- Hinge pin on which a light paddle swings at the side of a pool robot's turret.
- Datum: the turret's axis; distances run outward along the pin.
- Turret: a blind ABS socket, 4.92 mm bore, from 68 mm to its face at 79.1 mm.
- Paddle: hub from 79.5 to 105 mm, with a bore tapering from 5.8 mm outside to 5.3 mm inside. A recess of 8.5 mm diameter runs in from the outer end to 102.1 mm.
- The paddle needs 0.8 mm of end play in all and must swing on its own slight buoyancy.
- Load: 0.3 N across the paddle, 111 mm out.
- Nothing may stand out of the hub.
- Chlorinated water. One per robot, 60,000 a year.

Buoyancy alone lifts the paddle, so the pin must stay smooth and free of rust: 316 stainless. A headed shank at this volume is a cold-heading job, with almost no waste.

The 5 mm shank has 0.3 mm of play in the narrowest part of the hub and 0.08 mm of interference in the socket. It is 34.5 mm long under the head. Pressed to the socket's bottom at 68 mm, it puts the underside of the head at 102.5 mm. That leaves 0.4 mm at the head and 0.4 mm at the turret, the 0.8 mm asked for, without a gauge.

The head is 8 mm across and 2 mm high, so it ends at 104.5 mm, inside the hub. The tip is knurled where it stands in the socket, to hold in plastic that relaxes, and chamfered to start straight.

The part in CadQuery (millimetres):

```python
"""Vane pin, on which the paddle swings. z = 0 is the underside of the head, 102.5 mm from the turret's axis, and z points outward.

The knurl, on the 11 mm that stand in the turret's socket, is not drawn."""

import cadquery as cq

VANE_PIN_D = 5
VANE_PIN_HEAD = (8, 2)
VANE_PIN = (68, 102.5)

radius, length, (head, height) = VANE_PIN_D / 2, VANE_PIN[1] - VANE_PIN[0], VANE_PIN_HEAD
pin = (
    cq.Workplane("XZ")
    .polyline([(0, -length), (radius - 0.4, -length), (radius, 0.8 - length), (radius, 0), (head / 2, 0), (head / 2, height), (0, height)])
    .close()
    .revolve(360, (0, 0, 0), (0, 1, 0))
    .faces(">Z")
    .edges()
    .fillet(0.5)
)

result = pin
```
